- Turns a crank's motion under a floor into the rocking of a toy bird above it.
- Datum: the crank pin, turning at 3.3 mm radius, 45 rpm. Its neck is 1.6 mm in diameter and 1.6 mm wide, behind a 3.6 mm head.
- Upper end: an eye on the bird, of 1.2 mm wire with a 1.8 mm opening, 77.6 mm from the pin and in the same upright plane. The eye lies in that plane.
- On the way up the rod passes a floor slot 3 mm wide and 15 mm long, the length lying in the plane of motion.
- Load: about 4 N, push or pull, if the bird is held in mid-stroke.
- The rod is fitted cold, after painting, and is visible.
- 1,000 a year.

The rod pushes as well as pulls, so buckling sets the wire. At 1.2 mm, π²EI/L² = 34 N over 77.6 mm, eight times the 4 N. The same wire leaves 0.9 mm on each side in the slot and fits the 1.6 mm neck. S235 is soft enough for its loops to be opened and closed at the bench.

Each end is a loop centred on the shank, so the load runs down the middle. The lower one has a 1.8 mm bore, 0.2 mm over the neck. It is too small for the pin's head, so it is opened to go on and then closed.

The upper loop is turned 90 degrees to the lower, because it links through an eye that lies in the plane of motion. It is larger, with a 2.8 mm opening, to swing freely there. The lower loop lies along the slot and can be passed down through it.

CAD program (FreeCAD, mm):

```python
"""Bird rod. The origin is the free end of the lower loop, not the crank pin: the pin's middle lies at (1.5, 0, 0), its axis along Y,
and the shank runs from there toward -X and -Z."""

import FreeCAD as App
import Part
from FreeCAD import Vector

EYE_WRAP = 235  # how far a wire eye closes past its neck
ROD_D, ROD_EYE_R, ROD_HOOK_R = 1.2, 1.5, 2
SHANK = 69.4016  # the straight length between the two eyes' necks


def wire_path(moves):
    """A wire's centre line; it starts along +Z and bends toward +X until it is turned."""
    at, heading, toward, edges = Vector(), Vector(0, 0, 1), Vector(1, 0, 0), []
    for word, size, *radius in moves:
        if word == "FEED":
            end = at + heading * size
            edges.append(Part.LineSegment(at, end).toShape())
        elif word == "TURN":
            toward = App.Rotation(heading, size).multVec(toward)
            continue
        else:
            spindle, centre = heading.cross(toward), at + toward * radius[0]
            half, full = App.Rotation(spindle, size / 2), App.Rotation(spindle, size)
            middle, end = (centre + turn.multVec(at - centre) for turn in (half, full))
            edges.append(Part.Arc(at, middle, end).toShape())
            heading, toward = full.multVec(heading), full.multVec(toward)
        at = end
    return Part.Wire(edges)


def eye(r):
    """A loop centred on its shank, from the shank to the wire's end."""
    angle = 60  # the neck bends as tightly as the loop
    return [("BEND", angle, r), ("TURN", 180), ("BEND", EYE_WRAP + angle, r)]


def first_eye(r):
    return eye(r)[::-1]


def rod_wire():
    return [*first_eye(ROD_EYE_R), ("FEED", SHANK), ("TURN", 90), *eye(ROD_HOOK_R)]


d = ROD_D
moves = rod_wire()

profile = Part.Wire([Part.Circle(Vector(), Vector(0, 0, 1), d / 2).toShape()])
result = wire_path(moves).makePipeShell([profile], True, False)
Part.show(result)
```
